A bristle sleeve for a washing robot slides over a core that you'll design. The sleeve's bore is 40.3 mm, it weighs 1.7 kg, and it reaches 614 mm to each side of the middle. Plugs go 20 mm into both ends of your part, one to hold a bearing and one to take the driven stub shaft; they'll be made to suit your bore, and their rims lie on your end faces at ±614 mm.

A 5 mm spring pin crosses sleeve, core and plug at ±606 mm. The drive end's pin passes on up to 7.4 N m, which is 93 N of drag at the bristle tips, spread over the length. The core mustn't sag or bow by more than 2 mm, or the glass gets brushed unevenly. It's wet all day. Two per robot, 400 a year.

Stiffness over 1,228 mm decides this part, and a tube gives it with little weight. Standard 6061-T6 tube of 40 mm fits the sleeve's bore as it comes, so nothing is turned: saw to length and drill two 5 mm holes right across at ±606 mm. It stays bare, since 6061 stands the water.

With a 2 mm wall the tube has 43,200 mm⁴. A spread load of 93 N bows it by 5 × 93 × 1,228³ / (384 × 69,000 × 43,200) = 0.75 mm. Sleeve and tube together weigh about 25 N and add 0.2 mm, so it stays inside the 2 mm allowed.

The pin turns 7.4 N m into about 195 N on each wall. On 5 by 2 mm of metal that is about 20 MPa, so the holes won't wear oval from load alone. They are 8 mm from the end faces, and lie within the plugs' 20 mm.

The part in CadQuery (millimetres):

```python
"""Roller tube."""

import cadquery as cq

ROLLER_END = 614
ROLLER_D = 40
ROLLER_WALL = 2
ROLLER_PIN_AT = 606
ROLLER_PIN = 5
SIGNS = (-1, 1)

pins = (
    cq.Workplane("YZ")
    .pushPoints([(0, s * ROLLER_PIN_AT) for s in SIGNS])
    .circle(ROLLER_PIN / 2)
    .extrude(ROLLER_D, both=True)
)

tube = (
    cq.Workplane("XY")
    .cylinder(2 * ROLLER_END, ROLLER_D / 2)
    .faces(">Z")
    .workplane()
    .hole(ROLLER_D - 2 * ROLLER_WALL)
    .cut(pins)
)

result = tube
```
